This level closes a hotel robot's base and carries the cargo body: allow 600 N, plus 360 N upward from each wheel suspension. From the centre (x right, y rearward) it rests at height 224 mm on M6 posts at (±128,±70) and suspension blocks with M6 threads at (±114,±22). On it stand three hollow cable posts at radius 76, at 90, 210 and 330 degrees, each on two M6 bolts 41 mm apart across the radius; a scanner at (0,-156) on a 40 mm square of M3, with a plug 24 mm behind its centre, which must slide out forward; and a light cover on M4 screws at radius 145, at 0, 60, 120 and 180 degrees, with a lead at (0,140). Side covers need M4-size fixings at (±190,-86) and (±50,194), height 211, and leave a radius of 219 mm. Yearly need: 2,000.

Everything here is holes in one plane plus four fixings below it, so the deck is laser-cut S235 with bent tabs, powder coated.

I take 4 mm because M4 threads can then be cut straight into the sheet, with nearly six turns. If the guides took none of a suspension's 360 N, it would bend the deck between two posts 140 mm apart with 12.6 N m. On an 80 mm wide strip of 213 mm³ that is 59 MPa.

The disc has a 198 mm radius. Four tabs, 20 mm wide, bend down from notches to hold the side covers. Small ears carry the front pair out beyond the disc, where a screwdriver reaches them.

The cable posts' bolts go into clinch nuts, so the body can be bolted on from above with the base closed. Each post has a 20 mm cable hole. A 20 mm slot runs from the scanner's plug to the front edge, so the scanner slides out with its plug attached.

CAD program (CadQuery, mm):

```python
"""Top deck."""

import math
import cadquery as cq

TOP_DECK_Z, TOP_DECK_T, TOP_DECK_R = 228, 4, 198  # upper face
BASE_FRONT_TAB, BASE_REAR_TAB, BASE_TAB_H, BASE_SCREW_Z = (190, -86), (50, 194), 26, 211  # x and y of the top deck's tabs for the base shells
RING_SCREW_R, RING_SCREW_ANGLES = 145, (0, 60, 120, 180)  # the light cover's screws
LIDAR_Y = -156
CLEAR = {3: 3.4, 4: 4.5, 5: 5.5, 6: 6.6, 8: 9}  # clearance holes by screw
CLINCH = {3: (4.2, 6.3, 1.5), 4: (5.4, 7.9, 2), 5: (6.4, 8.7, 2), 6: (8.7, 11, 4)}  # self-clinching nuts by thread: hole, across, high
POSTS = [(x, y) for y in (70, -70) for x in (-128, 128)]  # the M6 posts under the deck
LIDAR_HOLES, LIDAR_PLUG_Y = 40, 24
LED_HOLE_R = 140
HUB_X = 168
AXLE_SHOULDER_Z = -39
SLIDER_T = 30
SLIDER_X = HUB_X + AXLE_SHOULDER_Z - SLIDER_T / 2
BLOCK_SCREW_Y = 22
NECK_R = 76
NECK_ANGLES = (90, 210, 330)
NECK_BOLT = 20.5
GROMMET_HOLE = 20
TAB_W = 20


def polar(r, angle):
    return r * math.cos(math.radians(angle)), r * math.sin(math.radians(angle))


def grid(w, l, at=(0, 0)):
    return [(at[0] + x * w / 2, at[1] + y * l / 2) for x in (-1, 1) for y in (-1, 1)]


def flange(width, height, t, foot, corner=3):
    """Sheet bent up at a radius of its thickness: the outer face lies on y = 0, the foot runs toward -Y on z = 0."""
    return (
        cq.Workplane("YZ")
        .moveTo(-foot, 0)
        .lineTo(-2 * t, 0)
        .tangentArcPoint((0, 2 * t), relative=False)
        .lineTo(0, height)
        .lineTo(-t, height)
        .lineTo(-t, 2 * t)
        .tangentArcPoint((-2 * t, t), relative=False)
        .lineTo(-foot, t)
        .close()
        .extrude(width / 2, both=True)
        .edges("|Y")
        .edges(">Z")
        .fillet(corner)
    )


BASE_FRONT_SCREWS, BASE_REAR_SCREWS = [[(side * x, y, BASE_SCREW_Z) for side in (-1, 1)] for x, y in (BASE_FRONT_TAB, BASE_REAR_TAB)]
RING_SCREWS = [polar(RING_SCREW_R, angle) for angle in RING_SCREW_ANGLES]


def deck_plane():
    """A workplane on the deck's lower face."""
    return cq.Workplane("XY", origin=(0, 0, TOP_DECK_Z - TOP_DECK_T))


def circles(at, d):
    """Cutters for holes through the deck."""
    return deck_plane().pushPoints(at).circle(d / 2).extrude(TOP_DECK_T)


def turned_by(points, angle):
    c, s = polar(1, angle)
    return [(x * c - y * s, x * s + y * c) for x, y in points]


BLOCK_SCREWS = grid(2 * SLIDER_X, 2 * BLOCK_SCREW_Y)
NECKS = [polar(NECK_R, angle) for angle in NECK_ANGLES]
NECK_BOLTS = [at for angle in NECK_ANGLES for at in turned_by([(NECK_R, -NECK_BOLT), (NECK_R, NECK_BOLT)], angle)]
LIDAR_SCREWS = grid(LIDAR_HOLES, LIDAR_HOLES, (0, LIDAR_Y))


def tab_notch(x, y, t):
    """A cutter for the notch in the deck's rim from which a tab is bent."""
    wider = 30 * (y < 0)
    return (
        deck_plane()
        .center(x + math.copysign(wider / 2, x), y + math.copysign(30 - 3 * t, y))
        .rect(TAB_W + 2 * t + wider, 60)
        .extrude(t)
    )


tabs = [at[:2] for at in BASE_FRONT_SCREWS + BASE_REAR_SCREWS]

deck = deck_plane().circle(TOP_DECK_R).extrude(TOP_DECK_T)
for x, y in tabs[:2]:  # ears, which bring the front tabs within a driver's reach
    deck = deck.union(deck_plane().center(x, y + 30).rect(TAB_W, 60).extrude(TOP_DECK_T))

# the lidar's plug passes along this slot
deck = deck.cut(
    deck_plane()
    .center(0, LIDAR_Y + LIDAR_PLUG_Y - TOP_DECK_R / 2)
    .rect(GROMMET_HOLE, TOP_DECK_R)
    .extrude(TOP_DECK_T)
)
deck = (
    deck.cut(circles(POSTS + BLOCK_SCREWS, CLEAR[6]))
    .cut(circles(LIDAR_SCREWS, CLEAR[3]))
    .cut(circles(NECKS + [(0, LIDAR_Y + LIDAR_PLUG_Y), (0, LED_HOLE_R)], GROMMET_HOLE))
    .cut(circles(NECK_BOLTS, CLINCH[6][0]))
    .cut(circles(RING_SCREWS, 4))  # M4
)
for x, y in tabs:
    deck = deck.cut(tab_notch(x, y, TOP_DECK_T))

for x, y in tabs:
    tab = (
        flange(TAB_W, BASE_TAB_H, TOP_DECK_T, 5 * TOP_DECK_T)
        .rotate((0, 0, 0), (1, 0, 0) if y < 0 else (0, 1, 0), 180)
        .translate((x, y, TOP_DECK_Z))
    )
    screw_hole = (
        cq.Workplane("XZ", origin=(x, y, BASE_SCREW_Z))
        .circle((CLEAR[4] if y < 0 else 4) / 2)  # M4 at the rear
        .extrude(5, both=True)
    )
    deck = deck.union(tab).cut(screw_hole)

result = deck
```
